For the front left corner of a wall-hung kitchen cabinet, 300 a year, an upright is needed that carries a door on two hinges and closes the frame between two corner joints 465 mm apart. The joints' tenons suit a 40 mm square bar with an 18 mm rounded outer corner and a 37.6 mm bore, and are locked by 4 mm rivets in the outer side face, 20 mm from each end and 12.5 mm from the rear face; a 1.2 mm end panel enters the rear face about 14 mm from the door-side face. Each hinge has two 3.2 mm rivets in the door-side face, 6.5 mm behind the front, at 60, 88, 287 and 315 mm above the lower end; its pin stands 14 mm in front of the post, and its leaf reaches 24 mm behind the front. When someone hangs 15 kg on the handle, 362.5 mm from the hinge pins, the upper hinge pulls away from the post and the lower one presses on it.

The hinges settle this piece. Their centres are 227 mm apart, so 150 N on the handle pulls the upper one with 150 × 362.5 / 227 = 240 N, or 120 N on each rivet, before any prying. But the pin stands 14 mm in front of the post, so the leaf pries on its rear edge, 38 mm behind the pin and 17.5 mm behind the rivets. Together they take 240 × 38 / 17.5 = 521 N, or about 260 N each if they share it evenly. That pull goes straight out of a 1.2 mm wall, so it should be proved by a test with the load on the pin.

The holes lie only 6.5 mm from the front face, where the neighbouring wall of the tube backs them up. For the same reason that corner is left square; only the outer corner is rounded.

The post is extruded in 6063-T6, sawn to 465 mm, drilled in a jig and anodised 15 µm. Its rear face has one flared slot, 1.6 mm wide and 5.5 mm deep, for the end panel. The door-side face stays plain and flat for the hinge leaves.

CAD program (OpenSCAD, mm):

```openscad
// Cabinet left post, along x about its mid-length: the lower end is at +x, the rear face on y = 0, the door-side face on z = 0.

$fn = 96;

SIDES = [-1, 1];
CABINET_HEIGHT = 545;
BAR = 40;
NOSE = 18;
WALL = 1.2;
SLOT = 1.6;
SLOT_DEPTH = 5.5;
FLARE = 0.8;
TUBE_DEPTH = 25;
RIVET_HOLE = 3.3;
LARGE_RIVET_HOLE = 4.2;
LOCK_HOLE = 20;  // from the post's end to the rivet through the joint's tenon
FITTING = 3;  // thickness of a hinge leaf
OVERLAP = 6;
LEAF = 44;
LEAF_INSET = 125;
HINGE_WASHER = 1;
LEAF_HOLES = [-14, 14];
JAMB_HOLE = 6.5;
CABINET_OPENING = CABINET_HEIGHT - 2 * BAR;
CABINET_DOOR_HEIGHT = CABINET_OPENING + 2 * OVERLAP;
PANEL_SEAT = BAR - TUBE_DEPTH;  // from a bar's inner corner to the panel's outer face
Y_SLOT = [0, PANEL_SEAT - SLOT / 2];  // in the face y = 0
FACE_MID = BAR - TUBE_DEPTH / 2;

function pair(pitch) = [for (side = SIDES) side * pitch / 2];

function door_leaves(height) = pair(height - 2 * LEAF_INSET);

function frame_leaf_holes(height) =
    [for (z = door_leaves(height), hole = LEAF_HOLES) z - LEAF - HINGE_WASHER + hole];

// Holes through the one wall at each spot.
module drill(height, spots, diameter = RIVET_HOLE) {
    for (spot = spots)
        translate([spot[0], spot[1], height])
            cylinder(h = 2.5 * FITTING, d = diameter, center = true);
}

module nosed_profile(inset = 0) {
    size = BAR - 2 * inset;
    radius = NOSE - inset;
    hull() {
        translate([inset, inset]) {
            square([size, size - radius]);
            square([size - radius, size]);
        }
        translate([BAR - NOSE, BAR - NOSE])
            circle(r = radius);
    }
}

module slot_profile(depth, width) {
    translate(Y_SLOT - [0, width / 2])
        square([depth, width]);
}

// Hollow bar with a flared slot for the panel that it holds.
module frame_bar(length) {
    rotate([90, 0, 90])
        linear_extrude(height = length, center = true)
            difference() {
                union() {
                    difference() {
                        nosed_profile();
                        nosed_profile(WALL);
                    }
                    slot_profile(SLOT_DEPTH + WALL, SLOT + 2 * WALL);
                }
                slot_profile(SLOT_DEPTH, SLOT);
                // flare
                translate(Y_SLOT)
                    circle(d = SLOT + 2 * FLARE, $fn = 4);
            }
}

module cabinet_left_post() {
    tenon_spots = [for (x = pair(CABINET_OPENING - 2 * LOCK_HOLE)) [x, BAR - FACE_MID]];
    difference() {
        frame_bar(CABINET_OPENING);
        drill(BAR, tenon_spots, LARGE_RIVET_HOLE);
        drill(0, [for (x = frame_leaf_holes(CABINET_DOOR_HEIGHT)) [-x, BAR - JAMB_HOLE]]);
    }
}

cabinet_left_post();
```
